On top of a small milling machine's column, a flat tie is wanted to keep a forward arm from pulling away. Column and arm end at the same height and touch each other. Three threaded M5 cores lie in a line across the joint, 20 mm apart: two in the column and one in the arm, 14 mm deep. The profile walls under the tie are 20 mm wide, and the column's rear edge is 10 mm behind the first core. If the arm's bolts were slack, the tie would take about 125 N of pull. Each machine has two, which makes 800 a year.

The pull is small and the joint is flat, so a plain strip with three holes does the work. It is laser cut from 5052-H32 sheet, tumbled and clear anodised; no tool is needed at 800 a year.

The holes are 5.2 mm at 20 mm pitch, which gives the screws 0.2 mm of play for squaring the arm before they are tightened. The edge runs 9 mm from the hole centres, so the strip measures 58 x 18 mm and stays 1 mm inside the profile's sides and rear edge. Its corners are rounded to 2 mm, since hands come near them.

The sheet is 4.76 mm thick. At a hole, (18 - 5.2) x 4.76 = 61 mm² remain, and 125 N gives about 2 MPa. A 15 mm screw then reaches 10 mm into the core and does not bottom in its thread.

CAD program (FreeCAD, mm):

```python
"""Joining strip."""

import FreeCAD as App
import Part
from FreeCAD import Vector

PITCH = 20
M5_CLEAR = 5.2
JOIN_T, JOIN_MARGIN, JOIN_R = 4.76, 9, 2
STRIP_HOLES = [(0, 0), (PITCH, 0), (2 * PITCH, 0)]


def flat(length, width, corner, holes, thickness):
    plate = Part.makeBox(length, width, thickness, corner)
    upright = [e for e in plate.Edges if abs(e.CenterOfMass.z - thickness / 2) < 1e-6]
    plate = plate.makeFillet(JOIN_R, upright)
    drills = [Part.makeCylinder(diameter / 2, thickness + 2, Vector(x, y, -1)) for x, y, diameter in holes]
    return plate.cut(drills)


holes = STRIP_HOLES

m, far = JOIN_MARGIN, holes[-1][0] + JOIN_MARGIN

result = flat(far + m, 2 * m, Vector(-m, -m, 0), [(x, y, M5_CLEAR) for x, y in holes], JOIN_T)
Part.show(result)
```
